Please draw the piece that people hit to stop our robotic mower. It must be found at a glance, work wherever it's struck, and take 200 N from a flat hand. It lives in sun and rain; 20,000 a year.

Heights count from the panel's top face. The piece moves in a well of 39.6 x 97.6 mm, corner radius 14.8, whose floor is 6.5 mm down. It travels 4 mm, then must land on that floor. Two springs stand on the floor, 28 mm either side of the middle. They are 8.8 mm outside and 7.4 inside, and push 5 N each when 15.5 mm long. At the same two places the floor has 7.3 mm holes. A yoke below, which carries the sensing magnets, is attached through them at 11.5 mm down, with 2.9 mm screws.

A flat hand needs a broad target, so the bar nearly fills its well: 38 x 96 mm, with 0.8 mm of play all round for tilt and grit. I mould it in red ASA, coloured right through, so that scratches stay red and sunlight doesn't embrittle it.

It is an open box with 2 mm walls. The foot is 2.5 mm below the panel, which leaves the 4 mm of travel, and the top is 11 mm above it. In a hard blow the whole foot lands on the well's floor: about 475 mm² for 200 N, or 0.4 MPa. Three ribs, 7 mm deep, stiffen the top. Shared by the three, a flat hand's load gives about 11 MPa. A blow on one point is far harder on a rib, and must be tested.

Two posts run down inside the springs, centre them, and pass through the floor to the yoke. They are 6.4 mm thick at the tip, with pilot holes for the screws. The top edge is rounded by 2.5 mm for the hand.

The part in build123d (millimetres):

```python
"""Stop bar, at rest. The panel's top face is at z = 245, and the well's middle at x = -11, y = 0."""

import math
from build123d import *

SMALL = dict(d=2.9, pilot=2.2, clear=3.3, boss=6.4)
RIB = 1.8
STOP_X, STOP_L, STOP_W, STOP_R, STOP_TOP = -11, 38, 96, 14, 256
STOP_WELL_Z = 238.5
STOP_TRAVEL = 4
STOP_WALL = 2
STOP_POSTS = [(STOP_X, y) for y in (-28, 28)]
YOKE_POST_Z = 233.5


def tan(degrees):
    return math.tan(math.radians(degrees))


def turned(*profile):
    """A body of revolution about z, from (radius, z) corners."""
    return Solid.revolve(Face(Wire.make_polygon([(r, 0, z) for r, z in profile])), 360, Axis.Z)


def peg(d, root, tip, draft=1):
    """A round post that is d across at its tip and grows towards its root."""
    return turned((0, root), (d / 2 + abs(tip - root) * tan(draft), root), (d / 2, tip), (0, tip))


def bore(d, mouth, floor, lead=0.5, draft=0):
    """The room of a hole with a lead-in at its mouth."""
    return turned((0, mouth), (d / 2 + lead, mouth), (d / 2, mouth + math.copysign(lead, floor - mouth)), (d / 2 - abs(floor - mouth) * tan(draft), floor), (0, floor))


def pilot(screw, mouth, floor):
    """The hole that a thread-forming screw bites in."""
    return bore(screw["pilot"], mouth, floor, 0.4, 0.55)


def drafted(face, z0, z1, draft):
    """A flat outline drawn from z0 to z1, smaller on the way by draft degrees."""
    block = Solid.extrude(face.translate((0, 0, z0)), (0, 0, z1 - z0))
    sides = [f for f in block.faces() if abs(f.normal_at().Z) < 0.5]
    return block.draft(sides, Plane((0, 0, z0), z_dir=(0, 0, z1 - z0)), draft) if draft else block


def slab(x, y, z0, z1, length, width, radius, draft=0):
    """A block with round corners, of that size at z0."""
    with BuildSketch() as outline:
        with Locations((x, y)):
            RectangleRounded(length, width, radius) if radius else Rectangle(length, width)
    return drafted(outline.sketch.face(), z0, z1, draft)


def rib(a, b, root, tip, thick=RIB):
    """A drafted rib between two points of the plan."""
    a, b = Vector(a), Vector(b)
    return Pos((a + b) / 2) * Rot(Z=math.degrees(math.atan2((b - a).Y, (b - a).X))) * slab(0, 0, root, tip, (b - a).length, thick, 0, 0.5)


def put(shape, places=((0, 0),)):
    with Locations(*places):
        add(shape)


def cut(shape, places=((0, 0),)):
    with Locations(*places):
        add(shape, mode=Mode.SUBTRACT)


def bosses(screw, places, root, tip, mouth, floor):
    """Posts from root to tip, with pilot holes for thread-forming screws from mouth to floor."""
    put(peg(screw["boss"], root, tip), places)
    cut(pilot(screw, mouth, floor), places)


def soften(edges, z, radius):
    fillet(edges.filter_by(lambda e: abs(e.center().Z - z) < 1e-3 and e.bounding_box().size.Z < 1e-3), radius)


def stop_slab(out, z0, z1, draft):
    return slab(STOP_X, 0, z0, z1, STOP_L + 2 * out, STOP_W + 2 * out, STOP_R + out, draft)


foot, under = STOP_WELL_Z + STOP_TRAVEL, STOP_TOP - STOP_WALL
with BuildPart() as bar:
    add(stop_slab(0, foot, STOP_TOP, 2))
    soften(bar.edges(), STOP_TOP, 2.5)
    cut(stop_slab(-STOP_WALL, foot, under, 2))
    bosses(SMALL, STOP_POSTS, under, YOKE_POST_Z, YOKE_POST_Z, under)
    put(rib((1.5 - STOP_L / 2, 0), (STOP_L / 2 - 1.5, 0), under, under - 7, 1.3), [(STOP_X, y) for y in (-14, 0, 14)])

result = bar.part
```
